We need one flat piece for two jobs in a hand-held ball shooter, 30,000 a year in all. Positions run in mm along the piece from its end fastening row; all fastenings are M3.

Job one, two pieces: the sides of the front grip, hung upright 20 mm apart. On the centreline, bracket bolts sit at 0 and 10, a spacer between the sides at 50, and a button board's posts at 20 and 60. The hand pulls across the piece's width, in its plane, with 20 N on each side at position 35.

Job two, one piece: a wall on edge that guides a 40 mm ball over a deck. Brackets hold it on the centreline at 10 and 60, 22.2 mm above the deck. Two posts sit at 0, 5 mm either side of the centreline. The ball presses on it with about 3 N.

Both jobs need fastenings on the centreline, and the wall also needs a pair 5 mm to each side. Two rows 10 mm apart with a third between them cover both. Eight rows along reach from 0 to 70, which takes in the post at 60 and leaves the hand something to hold below it. A ninth row lies on the middle line, at 35; neither job uses it.

The result is 78.5 x 18.5 mm of 1.6 mm FR4 laminate, drilled 3.2 mm and routed. As a wall it covers 13 to 31 mm above the deck, so it meets the ball at its middle height of 20.

As a grip it bends in its own plane, where it is stiff. The pull acts 25 mm below the lower bracket bolt: 20 x 25 = 500 N mm. Through three holes the section modulus is 62 mm³, so the stress is 8 MPa. The thickness could be less for strength alone, but 1.6 mm is ordinary board stock.

CAD program (CadQuery, mm):

```python
"""Long plate. The origin is the middle of its underside, so the brief's position 0 is the end row at x = -35."""

import cadquery as cq

PITCH = 10  # hole grid; plates have an extra row on each middle line
HOLE = 3.2  # for M3
PLATE = 1.6  # circuit-board laminate
BORDER = 8.5  # a plate is so much longer and wider than its field of holes
CORNER = 2
LONG_GRID = (8, 2)


def row(count, pitch=PITCH):
    """Places of a row of holes about its middle."""
    return [(k - (count - 1) / 2) * pitch for k in range(count)]


grid = LONG_GRID
corner = CORNER
middle_rows = True

xs, ys = (sorted({*row(count), *[0] * middle_rows}) for count in grid)
plate = (
    cq.Workplane("XY")
    .box(2 * xs[-1] + BORDER, 2 * ys[-1] + BORDER, PLATE, centered=(True, True, False))
    .edges("|Z")
    .fillet(corner)
    .faces(">Z")
    .workplane(origin=(0, 0, PLATE))
    .pushPoints([(x, y) for x in xs for y in ys])
    .hole(HOLE)
)

result = plate
```
